At the rod end of a 20 mm air cylinder, at 0.7 MPa, a cover must seal the bore and steady a 9.94 mm rod. Depths count from the cylinder's front face: the mouth is 22 mm to a depth of 14.7, then narrows by a 20° cone to a 21 mm O-ring seat, and an air hole starts at 25.75. A support ring lies in front of the cover with its inner face at 8.3. On overtravel a soft ring on the rod must land on the cover at 23. Seals are bought: an O-ring 18.5 x 1.5 and a U-ring 10 x 14 x 2.8. The cylinders need 3,000 covers a year.

The rod's bore, the seal's pocket and the O-ring's groove must share one axis, so I turn them in one chucking from 6061-T6 bar. Hard anodising lets the 10 mm bore serve as the rod's bearing, without a separate bush.

The cover is 14.7 mm long, which fills the room from the support ring to the landing face and keeps clear of the air hole. The U-ring's pocket is 14 mm across and 3.1 mm deep, open to the front; the support ring closes it.

The inner part is 20.9 mm and the flange 21.9 mm, joined by a 20° cone that matches the cylinder's. The cone stops the cover on insertion, and air then pushes it out against the support ring. The groove's root is 18.6 mm, so the O-ring has 1.2 mm of room for its 1.5 mm cord, a squeeze of 20 %.

The model, in build123d:

```python
"""Rod cover. Origin: on the face toward the piston."""

import math
from build123d import *

STROKE = 40
OVERTRAVEL = 0.5  # to the rod bumpers
LEAD = 0.3  # lead-in chamfer
RAMP_ANGLE = 20  # ISO 3601-2 lead-in, wherever a seal is pushed over a step
RAMP = math.tan(math.radians(RAMP_ANGLE))
BODY_L = 91.5
MOUTH_D = 22
GLAND_D = 21  # O-ring seat
GLAND_RAMP = (MOUTH_D - GLAND_D) / 2 / RAMP  # a cone from the mouth takes the 21.6 O-ring in, and stops the cover
RING_T = 1
FRONT_RING = 5
TABLE_X, TABLE_L = 1.5, 93
TABLE_END = TABLE_X + TABLE_L
ROD_D = 10
ROD_L = 65.5
FLANGE_T = 3
ROD_END = TABLE_END - FLANGE_T
ROD_X = ROD_END - ROD_L
CUSHION_T = 2
SLIP = 0.1  # off the diameter of what slides into a seat
COVER_X = ROD_X + CUSHION_T + STROKE + OVERTRAVEL
SUPPORT_T = 2.3
SUPPORT_X = BODY_L - FRONT_RING - RING_T - SUPPORT_T
COVER_L = SUPPORT_X - COVER_X
COVER_FLANGE = 6.2
ORING_ROOT, ORING_GROOVE, ORING_AT = 18.6, 2, 3.5
ROD_SEAL_D = 14
ROD_SEAL_ROOM = 3.1


def corners(sketch, *points):
    """The sketch's vertices nearest to the points."""
    return [sketch.vertices().sort_by_distance((*p, 0))[0] for p in points]


spigot, flange, step = (GLAND_D - SLIP) / 2, (MOUTH_D - SLIP) / 2, COVER_L - COVER_FLANGE
pocket = COVER_L - ROD_SEAL_ROOM
with BuildPart() as part:
    with BuildSketch(Plane.XZ) as half:
        Polygon((ROD_D / 2, 0), (spigot, 0), (spigot, step - GLAND_RAMP), (flange, step), (flange, COVER_L), (ROD_SEAL_D / 2, COVER_L),
                (ROD_SEAL_D / 2, pocket), (ROD_D / 2, pocket), align=None)
        chamfer(corners(half, (ROD_D / 2, 0), (spigot, 0), (flange, COVER_L), (ROD_SEAL_D / 2, COVER_L)), LEAD)
        with Locations((ORING_ROOT / 2, ORING_AT)):
            Rectangle(spigot, ORING_GROOVE, align=Align.MIN, mode=Mode.SUBTRACT)
    revolve(axis=Axis.Z)

result = part.part
```
